We need 2,000,000 screws a year for the cable terminals of a circuit breaker, each driven at 2.8 N m by a size 2 cross-tip screwdriver, which gives a thrust of about 2.8 / (0.2 x 0.007) = 2,000 N. The screw runs in a box clamp tapped M7 x 0.75 over 3.1 mm, and from the clamp's inner face it must push a pressure plate from 0.1 mm to 10.6 mm inward and pull it back again, while housing lugs 12.55 mm outward limit its other end. The plate is 0.76 mm thick, with a 3.6 mm hole countersunk at 90 degrees to 4.4 mm on the cable side, where nothing that turns may touch the strands.

A stroke of 10.5 mm decides the form. Outside the clamp there is only 12.55 - 3.1 = 9.45 mm, so a screw with a head would stop too early. This one is headless and can run right into its thread. At 12.6 mm long it still has 12.6 - 10.6 = 2.0 mm in the clamp at full stroke, end chamfer included.

The blank is cold headed from 23MnB4, which forms the recess and stud without cutting, and the thread is rolled. The cross recess is 4.8 mm across and 3.2 mm deep. Its end is hardened against the driver, and the screw is blackened.

A hollow stud, 3.4 mm across with a 2.5 mm bore, passes through the plate and is flared to 4.2 mm, so the plate swivels but comes back with the screw. The stud stays soft for flaring. It is 0.7 mm long and so lies just below the plate's face. The thrust goes through the shoulder round it, not through the flare.

The part in CadQuery (millimetres):

```python
"""Terminal screw. Headless, M7 x 0.75; origin on the end that pushes the plate. Its hollow stud is flared on an anvil slid into the box clamp."""

import cadquery as cq

SCREW_D = 7
SCREW_L = 12.6
SCREW_CHAMFER = 0.3
CROSS_L, CROSS_W, CROSS_DEPTH = 4.8, 1.1, 3.2  # cross recess of size 2 with straight walls
SWIVEL_D, SWIVEL_BORE, SWIVEL_L, FLARE = 3.4, 2.5, 0.7, 0.4


def cross_recess():
    return (
        cq.Sketch()
        .rect(CROSS_L, CROSS_W)
        .rect(CROSS_W, CROSS_L)
        .regularPolygon(1.7, 4)
        .clean()
    )


flared = True

flare, bore, stud = FLARE * flared, SWIVEL_BORE / 2, SWIVEL_D / 2

screw = cq.Workplane("XY").circle(SCREW_D / 2).extrude(SCREW_L).edges("%CIRCLE").chamfer(SCREW_CHAMFER)

swivel = (
    cq.Workplane("XZ")
    .polyline([
        (bore, 0),
        (bore, FLARE - SWIVEL_L),
        (bore + flare, -SWIVEL_L),
        (stud + flare, -SWIVEL_L),
        (stud, FLARE - SWIVEL_L),
        (stud, 0),
    ])
    .close()
    .revolve(360, (0, 0, 0), (0, 1, 0))
)

recess = cq.Workplane("XY", origin=(0, 0, SCREW_L)).placeSketch(cross_recess()).extrude(-CROSS_DEPTH)

result = screw.union(swivel).cut(recess)
```
